An arm on a toy must give way when a child forces it, and stay where it is left. A friction clutch on the lift shaft does this. Your part is the inner of its two gripping elements.

It grips a round acetal head, 12.04 mm across and 3.3 mm long, with a flange at one end and, within that length, a 0.3 mm lead-in at the other. It has to be put on from the open end. The outer element lies directly on yours and squeezes it. It needs the space beyond 6.78 mm radius. A key on the driving gear, 38° wide, starts at 6.2 mm radius and must turn your part either way.

Together the two should slip at about 0.2 N m, equally in both directions, in grease. 50,000 a year.

The part must open over the head, then keep squeezing it for years. Plastic would relax, so I take flat 301 spring wire, 0.8 × 3.2 mm, coiled into an open ring and stress-relieved.

It is wound 25° tighter than it sits, and this stored bend makes the grip. Free, it covers 345° and measures about 11.1 mm inside; coiled to the seated shape that the program draws, it would hardly grip. At 0.8 mm the wire still spreads over the head; doubling its thickness would double the bending stress for the same spread.

The ring covers 320° and leaves a 40° gap. The 38° key sits in it with 2° of play. Whichever way the gear turns, the key pushes on an end and tends to open the ring, so the slip is alike both ways and the ring cannot lock itself on.

Flat wire gives an even contact across 3 mm of its 3.2 mm width; the last 0.2 mm reaches over the head's lead-in. Seated, its outside is at 6.8 mm radius, so the outer ring lies on it. That ring is wound tighter than it sits too, and presses by its own stored bend. The slip torque has to be proved by test.

The part in CadQuery (millimetres):

```python
"""Inner clutch spring, drawn as it sits on the head, not as it is coiled."""

from math import cos, radians, sin
import cadquery as cq

HEAD_R = 6
RING_GRIP = 0.02
RING_T = 0.8
RING_W = 3.2
RING_WRAP = 320
RING_SEATS = (HEAD_R, HEAD_R + RING_T - RING_GRIP)


def sector(inner, outer, angle, z0, z1):
    """Part of a ring, which leaves the rest open about +x."""
    start = radians(180 - angle / 2)
    c, s = cos(start), sin(start)
    return (
        cq.Workplane("XY", origin=(0, 0, z0))
        .moveTo(inner * c, inner * s)
        .threePointArc((-inner, 0), (inner * c, -inner * s))
        .lineTo(outer * c, -outer * s)
        .threePointArc((-outer, 0), (outer * c, outer * s))
        .close()
        .extrude(z1 - z0)
    )


seat = RING_SEATS[0]

ring = sector(seat, seat + RING_T, RING_WRAP, -RING_W / 2, RING_W / 2)

result = ring
```
